Under the removable lid of a litter box, this part holds a carbon cartridge of 110 x 110 x 20 mm and a 60 x 60 x 15 mm fan with holes 50 mm apart, and carries the lid with a 10 kg cat on it. Heights are from the plane of the lid's lower edge, an oval of 378 x 360 mm; that plane slopes 20 degrees.
The part sits in an oval recess of 388 x 370 mm, 6.5 mm below the plane, over an opening of 334 x 316 mm. Two thin struts, 18 mm wide and flush with the recess's floor, spread across the opening from its uphill end, 11 degrees to either side of the long axis; the fan has to hang between them. The lid's flat top has its underside at 33.9 mm. Three 8 x 3 mm magnets in the lid face down at height 30.9, at (-28.3, ±85) and (67, 0) from the oval's centre, with x uphill. Six 2.9 x 13 mm thread-forming screws come up through the recess's floor, at (174.3, ±29.2), (60.5, ±157.9) and (-135.6, ±108). The fan has to lie near the low end, and air must get out past the lid. 20,000 a year.

The cat's weight decides the structure. Three hollow posts rise to 30.7 mm, 0.2 mm under the lid's magnets; they hold the matching magnets and prop the lid's top. Two ribs run right across beside them. With all 100 N on the middle of one, over a 295 mm gap, the moment is 7,400 N mm. A rib of 2.6 x 22 mm on average has a section modulus of 210 mm³, so it sees 35 MPa by itself, and the 2.5 mm plate below helps.

Air takes a straight way. The fan hangs under a grille in the plate. Small ribs hold the cartridge 10 mm above the plate, so air spreads under all of it. A box round the cartridge stops air from going past. The lid rests on six narrow steps, and air leaves between them.

It is injection moulded in ABS, with all posts, ribs and walls drafted along one pull.

The model, in CadQuery:

```python
"""Rim."""

import math
import cadquery as cq


def sin(angle):
    return math.sin(math.radians(angle))


def cos(angle):
    return math.cos(math.radians(angle))


def tan(angle):
    return math.tan(math.radians(angle))


RIB_DRAFT = 0.55
RIB_ROUND = 1.2
PILOT = {2.2: 1.7, 2.9: 2.3, 3.5: 2.8}  # for thread-forming screws
BOSS = {2.2: 2.5, 2.9: 3.2, 3.5: 3.8}  # radius at the tip
LID_A, LID_B, LID_WALL = 189, 180, 2.6
LID_ROWS = [(0, 0, LID_A, LID_B), (23, -2.5, 186, 178), (36.5, -18, 152, 126)]  # height, shift, half axes
SEAT, SEAT_H = 5, -6.5  # the recess: its reach beyond the lid's edge, and the height of its floor
RIM_T, RIM_RING, RIM_RING_H = 2.5, 5, 3
LID_RESTS = (10, 70, 140, 220, 290, 350)  # one beside each of the rim's screws
RIM_SCREWS = [((LID_A - 12) * cos(a), (LID_B - 12) * sin(a)) for a in LID_RESTS]
RIM_RIBS, RIM_POST = (-34.8, RIM_SCREWS[1][0]), 6.5  # across the rim, unbroken beside the hollow posts; one runs through the wall of the cartridge's box, one from screw to screw
LID_MAGNETS = [(RIM_RIBS[k] + RIM_POST, v) for k, v in ((0, -85), (0, 85), (1, 0))]  # three pairs of about 10 N
LID_MAGNET_D = 8
LID_MAGNET_T = 3
LID_MAGNET_GAP = 0.2
LID_MAGNET_H = LID_ROWS[-1][0] - LID_WALL - LID_MAGNET_T
RIM_MAGNET_H = LID_MAGNET_H - LID_MAGNET_GAP - LID_MAGNET_T
FILTER_U = -92
FILTER = 110
FILTER_H = 6
FAN_U = -105
FAN = 60
FAN_PITCH = 50
FAN_BORE = 57
FAN_SCREWS = [(FAN_U + u * FAN_PITCH / 2, v * FAN_PITCH / 2) for u in (-1, 1) for v in (-1, 1)]


def turned(points, at):
    """A profile (r, z) revolved about the vertical, at each of the places."""
    body = cq.Workplane("XZ").polyline(points).close().revolve(360, (0, 0, 0), (0, 1, 0)).val()
    return cq.Workplane().pushPoints(at).eachpoint(lambda loc: body.moved(loc))


def pegs(at, radius, root, tip, draft=RIB_DRAFT):
    """Round pegs of that radius at the tip, wider toward the root."""
    return turned([(0, root), (radius + abs(tip - root) * tan(draft), root), (radius, tip), (0, tip)], at)


def pilots(at, screw, mouth, floor):
    """Pilot holes with a lead-in."""
    r, way = PILOT[screw] / 2, math.copysign(0.4, floor - mouth)
    return turned([(0, mouth), (r + 0.4, mouth), (r, mouth + way), (r, floor), (0, floor)], at)


def ovals(root, a0, b0, tip, a1, b1):
    """A ruled loft between two ellipses (height, half axes)."""
    return (
        cq.Workplane(origin=(0, 0, root))
        .ellipse(a0, b0)
        .workplane(offset=tip - root)
        .ellipse(a1, b1)
        .loft(ruled=True)
    )


face, sunk, post = SEAT_H + RIM_T, SEAT_H + RIM_T / 2, RIM_MAGNET_H + LID_MAGNET_T
a, b, half = LID_A - RIM_RING, LID_B - RIM_RING, FILTER / 2 + 0.5
top = FILTER_H + 12

rim = ovals(face, a + 0.1, b + 0.1, RIM_RING_H, a, b)
rim = rim.cut(ovals(face, a - 2, b - 2, RIM_RING_H, a - 1.9, b - 1.9))

for u in RIM_RIBS:  # they carry a cat on the lid to the ledge round the opening
    end = b * math.sqrt(1 - (u / a) ** 2) - 0.7
    rim = rim.union(
        cq.Workplane(origin=(u, 0, face)).rect(2.8, 2 * end).extrude(top - face, taper=RIB_DRAFT)
    )
    for side in (-1, 1):
        rim = rim.cut(
            cq.Workplane("YZ", origin=(u - 2, 0, 0))
            .polyline([
                (side * (end + 2), RIM_RING_H),
                (side * (end - 3), RIM_RING_H),
                (side * (end - 14), FILTER_H + 13),
                (side * (end + 2), FILTER_H + 13),
            ])
            .close()
            .extrude(4)
        )

# the cartridge's box
box = cq.Sketch().rect(2 * half + 4.4, 2 * half + 4.4).vertices().fillet(6)
pocket = cq.Sketch().rect(2 * half + 0.4, 2 * half + 0.4).vertices().fillet(4)
rim = rim.union(
    cq.Workplane(origin=(FILTER_U, 0, face)).placeSketch(box).extrude(top - face, taper=RIB_DRAFT)
)
rim = rim.cut(
    cq.Workplane("YX", origin=(FILTER_U, 0, top)).placeSketch(pocket).extrude(top - face, taper=RIB_DRAFT)
)

rim = rim.union(
    cq.Workplane(origin=(0, 0, SEAT_H)).ellipse(LID_A + SEAT - 0.5, LID_B + SEAT - 0.5).extrude(RIM_T)
)
rim = (  # the roots of ring, ribs and box
    rim.edges()
    .filter(lambda e: abs(e.Center().z - face) < 0.001)
    .sort(lambda e: e.Length())[:-1]
    .fillet(RIB_ROUND)
)

rim = rim.union(
    cq.Workplane(origin=(FILTER_U, 0, sunk))
    .rarray(80, 2 * half - 9, 2, 2)
    .rect(1.8, 11)
    .extrude(FILTER_H - sunk, taper=RIB_DRAFT)
)

for angle in LID_RESTS:  # the lid lies on these and centres on their steps; the air leaves between them
    rest = cq.Plane(
        origin=(a * cos(angle), b * sin(angle), 0),
        xDir=(b * cos(angle), a * sin(angle), 0),
        normal=(0, 0, 1),
    )
    rim = rim.union(
        cq.Workplane(rest)
        .workplane(offset=sunk)
        .center((RIM_RING - 1) / 2, 0)
        .rect(RIM_RING + 1, 2.6)
        .extrude(-sunk, taper=RIB_DRAFT)
    )
    rim = rim.union(
        cq.Workplane(rest)
        .workplane(offset=face)
        .center(0.35, 0)
        .rect(2.7, 2.4)
        .extrude(RIM_RING_H - 0.3 - face, taper=3)
    )

# hollow posts carry the magnets and prop the lid's top
rim = rim.union(pegs(LID_MAGNETS, LID_MAGNET_D / 2 + 2, sunk, post, 2))
rim = rim.cut(pegs(LID_MAGNETS, LID_MAGNET_D / 2, SEAT_H, RIM_MAGNET_H - 2, 2))
rim = rim.cut(
    cq.Workplane(origin=(0, 0, RIM_MAGNET_H))
    .pushPoints(LID_MAGNETS)
    .circle((LID_MAGNET_D + 0.1) / 2)
    .extrude(LID_MAGNET_T)
)

# the fan's grille
grille = cq.Sketch()
for radius in (FAN_BORE / 2, FAN_BORE / 2 - 7.5):
    grille = grille.circle(radius).circle(radius - 5.5, mode="s")
grille = grille.rect(FAN, 3, mode="s").rect(3, FAN, mode="s")
rim = rim.cut(cq.Workplane(origin=(FAN_U, 0, SEAT_H)).placeSketch(grille).extrude(RIM_T))

rim = rim.union(pegs(FAN_SCREWS, BOSS[3.5], face, FILTER_H))
rim = rim.cut(pilots(FAN_SCREWS, 3.5, SEAT_H, FILTER_H - 1.6))
rim = rim.union(pegs(RIM_SCREWS, BOSS[2.9], sunk, RIM_RING_H + 3))
rim = rim.cut(pilots(RIM_SCREWS, 2.9, SEAT_H, RIM_RING_H + 1))

result = rim
```
